- Closes the dust chamber of a robot vacuum's cartridge; opened by hand over a bin, where it should hang out of the way. 50,000 a year.
- Datum: robot centre; y forward, z from the floor (mm).
- Opening: 142 x 34 with 3 mm corners, y = −100 to −66, in a 2 mm roof whose top is at z = 58. The tank's front wall is at y = −54.
- Hinge: axis at y = −51.2, z = 60.3; 2 mm pins enter from lugs that start at x = ±46.3.
- Seal: a soft foam ring round the opening, 2.0 thick, to be squeezed to 1.4; it pushes with 5 N.
- Catch: a magnet 6 x 3 in the roof at (0, −113), flush. Its twin in the lid pulls with 7 N across 0.3.
- Cover over the closed lid: z = 64, with ribs down to z = 62 at x = ±30. The cartridge slides in under it from the rear, where the cover's rim comes down to z = 63.

The hinge lies 2.8 ahead of the tank's front wall, so the lid can swing 270 degrees and fold down against it, clear of the falling dust.

The squeezed seal sets the underside at z = 59.4. With a 2 mm plate, the top is at 61.4, 0.6 under the ribs. The seal's 5 N acts about 32 from the hinge and the magnet 62, so the magnet must hold 5 × 32 / 62, under 3 N of its 7.

The magnet sits in a boss that ends at z = 58.3, for the 0.3 gap. The bump over it is coned, so that it slides under the cover. A tab, 18 wide, reaches past it for a finger.

A rim, 1.3 thick and 2.7 deep, enters the opening with 0.6 of play. It stiffens the plate and keeps dust off the foam.

The lid is ABS, parted through the hinge's axis. Two slides core the knuckles, 4.2 across and 9 long, with 1.97 holes that grip the pins.

The part in FreeCAD (millimetres):

```python
"""Dust lid."""

import math

import FreeCAD as App
import Part
from FreeCAD import Vector

WALL = 2.0
PIN_SEAT = 1.97
TANK_ROOF = 58.0
TANK_FRONT = -54.0
HINGE_Y, HINGE_Z, KNUCKLE_D, KNUCKLE_X, DUST_LID_Z = -51.2, 60.3, 4.2, 46.0, 59.4  # the lid folds right down against the tank's front
LID_MAGNET_AT = (0.0, -113.0)
LID_MAGNET_Z = TANK_ROOF + 0.3
OPENING_X, OPENING_Y = 71.0, (-100.0, -66.0)
MAGNET_D = 6.0
MAGNET_T = 3.0


def block(x0, x1, y0, y1, z0, z1, corner=0.0):
    box = Part.makeBox(x1 - x0, y1 - y0, z1 - z0, Vector(x0, y0, z0))
    if not corner:
        return box
    upright = [e for e in box.Edges if abs(e.Vertexes[0].Z - e.Vertexes[1].Z) > 1e-6]
    return box.makeFillet(corner, upright)


def disc(d, z0, z1):
    return Part.makeCylinder(d / 2, z1 - z0, Vector(*LID_MAGNET_AT, z0))


def dust_opening(grown):
    return block(-OPENING_X - grown, OPENING_X + grown, OPENING_Y[0] - grown, OPENING_Y[1] + grown,
                 DUST_LID_Z - 2.7, DUST_LID_Z, 3 + grown)


top = DUST_LID_Z + WALL
plate = block(-OPENING_X - 6, OPENING_X + 6, OPENING_Y[0] - 6, TANK_FRONT - 4.3, DUST_LID_Z, top, 3)
hinge_strip = block(-KNUCKLE_X, KNUCKLE_X, TANK_FRONT - 5, HINGE_Y, DUST_LID_Z, top)
rim = dust_opening(-0.6).cut(dust_opening(-1.9))
tab = block(-9, 9, LID_MAGNET_AT[1] - 10, OPENING_Y[0] - 2, DUST_LID_Z, top, 3)  # tab to lift it by
boss = disc(MAGNET_D + 3, LID_MAGNET_Z, DUST_LID_Z)

cone_h = LID_MAGNET_Z + MAGNET_T + 1 - top
cone_r = (MAGNET_D + 5) / 2
cone = Part.makeCone(cone_r, cone_r - cone_h * math.tan(math.radians(60)), cone_h,
                     Vector(*LID_MAGNET_AT, top))  # coned, so that it slides under the cover

knuckles = []
holes = [disc(MAGNET_D + 0.1, LID_MAGNET_Z, LID_MAGNET_Z + MAGNET_T)]
for s in (-1, 1):
    knuckles.append(Part.makeCylinder(KNUCKLE_D / 2, 9, Vector(s * (KNUCKLE_X - 9), HINGE_Y, HINGE_Z), Vector(s, 0, 0)))
    holes.append(Part.makeCylinder(PIN_SEAT / 2, 7.3, Vector(s * KNUCKLE_X, HINGE_Y, HINGE_Z), Vector(-s, 0, 0)))

lid = plate.multiFuse([hinge_strip, rim, tab, boss, cone] + knuckles).removeSplitter()
for hole in holes:
    lid = lid.cut(hole)

result = lid.removeSplitter()
Part.show(result)
```
